This is the arm of a two-stage scissor that lifts a person. Measure from the first pivot: the others are at 385 and 770 mm, on the arm's centre line. Each pivot is a steel sleeve, 25 mm outside, that passes through the arm and is welded to it. The neighbouring arm lies alongside, 33.5 mm away centre to centre, and must not touch. On two of the six a cross tube lies 50 mm beyond the first pivot. On two of the six arms the lifting screw pushes through a welded horn 205 mm from the first pivot, and there the bending moment reaches 0.8 kN m in the plane of the scissor. Cross members are welded to the arm's inner side. It works in a wet greenhouse, and we need twelve a year.

The moment acts in one plane, so the arm should be deep that way and narrow across. A 50 × 25 mm box tube leaves 8.5 mm to the next arm. With a 2.6 mm wall and 3 mm corners its section modulus is about 4,300 mm³, so 0.8 kN m gives some 186 MPa. That is too near the yield of ordinary mild steel for something that lifts a person, so it is S355.

Three 25 mm holes go through the wide faces at 0, 385 and 770 mm. They lie on the neutral axis, where they cost little strength, and the sleeve can be welded on both sides.

The ends run 22 mm past the outer pivots, which leaves 9.5 mm of metal beyond the sleeves. Their corners then swing at a radius of 33.3 mm, clear of the cross tube at 50 mm. The arm is sawn to 814 mm and drilled in a jig, and all six are the same, whether or not they carry a horn.

The part in CadQuery (millimetres):

```python
"""Scissor arm."""

import cadquery as cq

TUBE_R = 3  # corner of the steel tubes
ARM, ARM_H, ARM_W, ARM_OVER = 770, 50, 25, 22  # pin to pin; section; ends
ARM_WALL = 2.6
SLEEVE_D = 25

ARM_HOLES = [(x, 0) for x in (0, ARM / 2, ARM)]

length = ARM + 2 * ARM_OVER
section = cq.Workplane("YZ", origin=(-ARM_OVER, 0, 0))
bore = (
    section.rect(ARM_H - 2 * ARM_WALL, ARM_W - 2 * ARM_WALL)
    .extrude(length)
    .edges("|X")
    .fillet(TUBE_R - ARM_WALL)
)
sleeve_holes = cq.Workplane("XY").pushPoints(ARM_HOLES).circle(SLEEVE_D / 2).extrude(ARM_W, both=True)

result = (
    section.rect(ARM_H, ARM_W)
    .extrude(length)
    .edges("|X")
    .fillet(TUBE_R)
    .cut(bore)
    .cut(sleeve_holes)
)
```
